Design the fixed spindle on which the whole arm of our manipulator turns by hand. Heights run up from the underside of its foot ring.

- Foot ring: 12 mm thick. Its bore is 96.2 mm up to height 7, with a 5 mm bevel at the bottom, then opens from 98.2 to 108.2 at the top.
- Below: a 6 mm disc, then a cap with a 70 mm bore, which must centre the spindle.
- Shaft seal 100 x 125 x 12, from 29 to 41.
- Taper roller bearing 32016 (bore 80, width 29), its back at 43; 32014 (bore 70, width 25), its back at 209. Both are opposed and set from above.
- Lock nut KM14, M70 x 2, with a tab washer (tab 8 wide).
- A 12 mm air tube passes up the middle.

The worst moment is 3.7 kN m. It stands still while that moment turns round it. 60 a year.

The moment turns round a standing spindle, so every section sees full reversals and the foot weld matters most. I turn the spindle from S355 bar, which welds well, and weld the ring on through its full thickness. A step from 96 to 98 mm at height 7 sets the ring's place.

The seal's land of 100 mm starts at height 20. That is 8 above the ring, so grinding it doesn't touch the seam. The lower bearing sits against a shoulder at 43 with a 1 mm radius. There the section is 80 mm with a 25 mm bore, and 3.7 kN m gives 74 MPa.

Both seats are 0.02 under size, so the cones slide on by hand and the nut can set the preload or back it off. The upper cone stays 4 mm clear of its shoulder for the same reason. Between the seats the shaft drops to 76. A 69.85 mm pilot reaches 16 down, through the disc and 10 into the cap. Pilot, land and seats are ground in one holding after welding.

CAD program (build123d, mm):

```python
"""Slew spindle."""

from build123d import *

PILOT_PLAY = 0.15
T32016 = (80, 125, 29, 22)
T32014 = (70, 110, 25, 19)
SLEW_SEAL = (100, 125, 12)
KM14 = (70, 2, 92, 12, 1.5, 8, 85, 98)
KEYWAY_DEPTH, KEYWAY_BACK, SEAL_GAP = 3.5, 3, 2
EASY = 0.02
SLEW_FLANGE_T = 12
SLEW_PILOT = 70
SLEW_PILOT_H = 16
SLEW_BORE = 25
SLEW_UPPER_CUP = 184
SLEW_COLLAR = 96
SLEW_BEVEL, SLEW_NECK, SLEW_LAND_Z = 5, 98, 20  # the flange is welded through in a K groove, below the seal's land, and the upper seam is dressed to R5
SLEW_STEP_Z, SLEW_SHOULDER_R = SLEW_FLANGE_T - SLEW_BEVEL, 1  # the flange's stop, and the radius under the lower cone's corner
HUB_UP = 29
SLEW_LOWER_CONE = HUB_UP + SLEW_SEAL[2] + SEAL_GAP
SLEW_NUT = SLEW_UPPER_CUP + T32014[2]
X = Vector(1, 0, 0)
Z = Vector(0, 0, 1)


def half_section(*corners):
    """Half a section through the z axis, from (diameter, z) corners; a third figure chamfers that corner."""
    with BuildSketch(Plane.XZ) as section:
        Polygon(*[(c[0] / 2, c[1]) for c in corners], align=None)
        for d, z, size in (c for c in corners if len(c) == 3):
            chamfer(section.vertices().sort_by_distance((d / 2, z, 0))[0], size)
    return section.sketch


def thread_span(nut, back):
    """Where the lock nut's thread begins and ends, for a cone whose back lies at that height."""
    return back - 1, back + nut[4] + nut[3] + 3


def threaded_end(nut, back, inside):
    """The corners of a spindle from its last bearing seat on: relief, thread and end face.."""
    d, (start, end) = nut[0], thread_span(nut, back)
    root = d - 1.6 * nut[1]
    return (d - EASY, start - 4), (root, start - 4), (root, start), (d, start), (d, end, 1.5), (inside, end, 1)


def keyway(nut, back):
    """The slot for the tab washer, to be cut from a spindle.."""
    with BuildPart() as slot:
        with BuildSketch(Plane((nut[0] / 2 - KEYWAY_DEPTH, 0, back - KEYWAY_BACK + 20), x_dir=Z, z_dir=X)):
            SlotCenterToCenter(40, nut[5])
        extrude(amount=2 * KEYWAY_DEPTH)
    return slot.part


SLEW_SEATS = ((T32016[0] - EASY, SLEW_LOWER_CONE, SLEW_LOWER_CONE + T32016[2] + 2), (T32014[0] - EASY, SLEW_UPPER_CUP - 4, SLEW_NUT - 5))

pilot, (lower, upper) = SLEW_PILOT - PILOT_PLAY, SLEW_SEATS
with BuildPart() as spindle:
    revolve(half_section((SLEW_BORE, -SLEW_PILOT_H, 1), (pilot, -SLEW_PILOT_H, 1), (pilot, 0), (SLEW_COLLAR, 0, 1), (SLEW_COLLAR, SLEW_STEP_Z),
                         (SLEW_NECK, SLEW_STEP_Z), (SLEW_NECK, SLEW_LAND_Z - 1), (SLEW_SEAL[0], SLEW_LAND_Z),
                         (SLEW_SEAL[0], lower[1], 1.5), lower[:2], lower[::2], (lower[0] - 4, lower[2] + 6), (lower[0] - 4, upper[1], 1), upper[:2],
                         *threaded_end(KM14, SLEW_NUT, SLEW_BORE)), axis=Axis.Z)
    fillet(spindle.edges().filter_by(GeomType.CIRCLE).sort_by_distance((0, lower[0] / 2, lower[1]))[0], SLEW_SHOULDER_R)

result = spindle.part - keyway(KM14, SLEW_NUT)
```
